- Closes the opening through which a projector's owner changes the slide.
- Datum: the flat collar on the barrel, z = 0 at its centre. The collar is 34 mm along the barrel (x) and 39.5 across (y), round an opening of 26.8 × 32.3.
- M2 × 8 screws with 4 mm heads at x = ±13.5, y = ±16 go into threads in the collar.
- A soft, self-adhesive gasket ring, 2 mm thick, 31 × 36.5 outside, passes inside the screws. It must be squeezed to 1.55 and stay with this part.
- The slide's grip stands up to z = 4.2 in the middle, 12 mm wide in y.
- The projector's front rim stands at z = 9.5; stay below it.
- IP64, sun, frost. 100,000 a year.

I mould the cover in ASA, for sunlight, in a simple two-plate tool. A skirt 1.3 mm wide at the sides seats on the collar, and the gasket lies in a rebate 1.55 mm deep behind it. The screws therefore close plastic on plastic, and the squeeze is fixed at 22%.

The slide's grip needs headroom, so the face is crowned: 4.5 mm high at the short edges and 6.3 in the middle. Under it I core the cover to a 1.6 mm wall, which leaves about 0.4 mm over the grip and keeps the face from sinking. The rim stays 3.6 mm thick and the corners are solid round the screws, so sinks may show there. The top stays 3.2 mm below the projector's rim.

Flats at 4.5 mm seat the screw heads, and the M2 × 8 screws then reach 3.5 mm into their threads. Shallow notches in the two short sides show where to pinch the cover when the gasket sticks.

The thin face bows between the screws, and the seal is weakest there.

The part in FreeCAD (millimetres):

```python
"""Hatch cover."""

import math

import FreeCAD as App
import Part
from FreeCAD import Vector

DRAFT = 1
HATCH_L = 34
HATCH_W = 39.5
COVER_EDGE = 4.5
COVER_CROWN = 6.3
HATCH_SCREWS = [(x, y) for x in (-13.5, 13.5) for y in (-16, 16)]
HATCH_RIM = 3.6
HATCH_SKIRT = 1.3
COVER_WALL = 1.6
GASKET_FITTED = 1.55


def rectangle(length, width, radius, centre):
    """A level rectangular wire, with round corners if it has a radius."""
    if radius == 0:
        x, y = length / 2, width / 2
        corners = [(x, y), (-x, y), (-x, -y), (x, -y), (x, y)]
        return Part.makePolygon([centre + Vector(px, py, 0) for px, py in corners])
    x, y = length / 2 - radius, width / 2 - radius
    arcs = [
        Part.makeCircle(
            radius, centre + Vector(px, py, 0), Vector(0, 0, 1), 90 * i, 90 * (i + 1)
        )
        for i, (px, py) in enumerate([(x, y), (-x, y), (-x, -y), (x, -y)])
    ]
    edges = []
    for i, arc in enumerate(arcs):
        following = arcs[(i + 1) % 4]
        edges.append(arc)
        edges.append(Part.makeLine(arc.Vertexes[-1].Point, following.Vertexes[0].Point))
    return Part.Wire(edges)


def block(length, width, radius, height, taper=0, centre=Vector(0, 0, 0)):
    """A rectangular block that narrows upward by the taper, in degrees."""
    inset = height * math.tan(math.radians(taper))
    bottom = rectangle(length, width, radius, centre)
    top = rectangle(
        length - 2 * inset,
        width - 2 * inset,
        radius - inset if radius else 0,
        centre + Vector(0, 0, height),
    )
    return Part.makeLoft([bottom, top], True, True)


def screw_corners(radius, height, taper=0, z=0):
    """The hatch's four corners, from this radius round each screw outward."""
    size = 2 * radius + 6
    return Part.makeCompound([
        block(
            size, size, radius, height, taper,
            Vector(x + math.copysign(3, x), y + math.copysign(3, y), z),
        )
        for x, y in HATCH_SCREWS
    ])


def hatch_inside(inset, height, taper=0):
    """The room within the hatch's edge, set in, which passes inside the screws."""
    room = block(HATCH_L - 2 * inset, HATCH_W - 2 * inset, 0, height, taper)
    return room.cut(screw_corners(inset + 1, height, -taper))


def cover_crown():
    """The room under the cover's curved face."""
    left = Vector(-HATCH_L, -HATCH_W / 2, COVER_EDGE)
    right = Vector(-HATCH_L, HATCH_W / 2, COVER_EDGE)
    arc = Part.Arc(left, Vector(-HATCH_L, 0, COVER_CROWN), right).toShape()
    sides = Part.makePolygon([
        right,
        Vector(-HATCH_L, HATCH_W / 2, -1),
        Vector(-HATCH_L, -HATCH_W / 2, -1),
        left,
    ])
    profile = Part.Face(Part.Wire([arc] + sides.Edges))
    return profile.extrude(Vector(2 * HATCH_L, 0, 0))


hollow = hatch_inside(HATCH_RIM, COVER_CROWN, DRAFT).common(
    cover_crown().translated(Vector(0, 0, -COVER_WALL))
)

cover = block(HATCH_L, HATCH_W, 2, COVER_CROWN + 1, DRAFT).common(cover_crown())

# flats for the screw heads
flats = screw_corners(2.7, COVER_CROWN - COVER_EDGE, -3, COVER_EDGE)
cover = cover.cut(flats)

# finger grips
for y in (-HATCH_W / 2, HATCH_W / 2):
    grip = Part.makeBox(21, 0.8, COVER_CROWN, Vector(-21 / 2, y - 0.8 / 2, GASKET_FITTED))
    cover = cover.cut(grip)

# the gasket's rebate
rebate = hatch_inside(HATCH_SKIRT, GASKET_FITTED)
cover = cover.cut(rebate)

cover = cover.cut(hollow)  # room for the slide's grip

for x, y in HATCH_SCREWS:
    screw_hole = Part.makeCone(1.2, 1.3, COVER_EDGE, Vector(x, y, 0))
    cover = cover.cut(screw_hole)

result = cover
Part.show(result)
```
